Inner spar of a detachable wing, swept 26°, on a 170 kg unmanned aircraft. Positions run outboard along the spar from the wing joint.

- A 30 mm square solid bar from the body slides in as far as 220 mm.
- One M6 bolt from below, at 135 mm, goes into that bar and keeps the wing on.
- A 30 mm square outer tube is bonded in, starting at 240 mm.
- Ribs are keyed on it, the last at 1,170 mm, and must not turn.
- Rigid foam is then poured round it inside the wing. A sponge washer under the spar keeps the foam from the bolt; the bore must stay clear for the bar.
- The joint face stands fore and aft, so it crosses the spar at 26° off square.
- Wing skins are about 56 mm apart at the root and 48 mm at 1,225 mm.
- Bending at 3.8 g: 1.24 kN·m at the joint, about 1.0 kN·m at 220 mm. Keep below 0.6 of yield.
- Wings go on and off often, in wet weather.
- 24 a year.

A square tube keys the ribs and the joiner bar without extra parts, and needs only sawing and drilling. The bore is 30.4 mm, which gives the bar 0.2 mm of play on each side and the outer tube the same gap for glue.

With a 2.8 mm wall the outside is 36 mm, which fits between the skins. The worst section is where the bar ends: 1.0 kN·m over 3,690 mm³ is about 270 MPa. That calls for 7075-T6, whose 0.6 of yield is about 300 MPa. Square tube of this size isn't stocked in that alloy, so it has to be drawn to order, about 30 m a year; only then are sawing and drilling all that is left. At the bolt hole the bar still carries part of the load, and the tube sees about 195 MPa.

The tube is mitred at the root to lie along the joint face and is cut square at 1,225 mm, 55 mm past the last rib. There it overlaps the outer tube by 985 mm, which stiffens the wing. The bolt hole is 6.6 mm through both walls, so that one tube serves either wing. Left open, the upper hole would let foam into the bore, where it would block the bar. So that hole is taped over from outside, once the ribs are on and before the upper skin covers it; the foam is poured after that. Anodising protects it from wet and wear.

The part in CadQuery (millimetres):

```python
"""Main spar."""

import math
import cadquery as cq

SWEEP = 26
SPAR = 36
SPAR_WALL = 2.8
SPAR_CORNER = 3
WING_BOLT = 135
MAIN_SPAR_END = 1225


def square_bar(size, first, last, corner=SPAR_CORNER):
    """Bar along x, from first to last."""
    return (
        cq.Workplane("YZ", origin=(first, 0, 0))
        .rect(size, size)
        .extrude(last - first)
        .edges("|X")
        .fillet(corner)
    )


MAIN_SPAR_S = (0.6, MAIN_SPAR_END)
first, last = MAIN_SPAR_S

spar = square_bar(SPAR, first - 20, last).cut(
    square_bar(SPAR - 2 * SPAR_WALL, first - 20, last, SPAR_CORNER - SPAR_WALL)
)

# the mitred end lies fore and aft
slant = 20 * math.tan(math.radians(SWEEP))
mitre = (
    cq.Workplane("XY")
    .polyline([(first - slant, -20), (first + slant, 20), (first - 40, 20), (first - 40, -20)])
    .close()
    .extrude(SPAR, both=True)
)
spar = spar.cut(mitre)

# through both walls, for either wing; the upper hole is taped over before the upper skin goes on
spar = spar.cut(cq.Workplane("XY").center(WING_BOLT, 0).circle(6.6 / 2).extrude(25, both=True))

result = spar
```
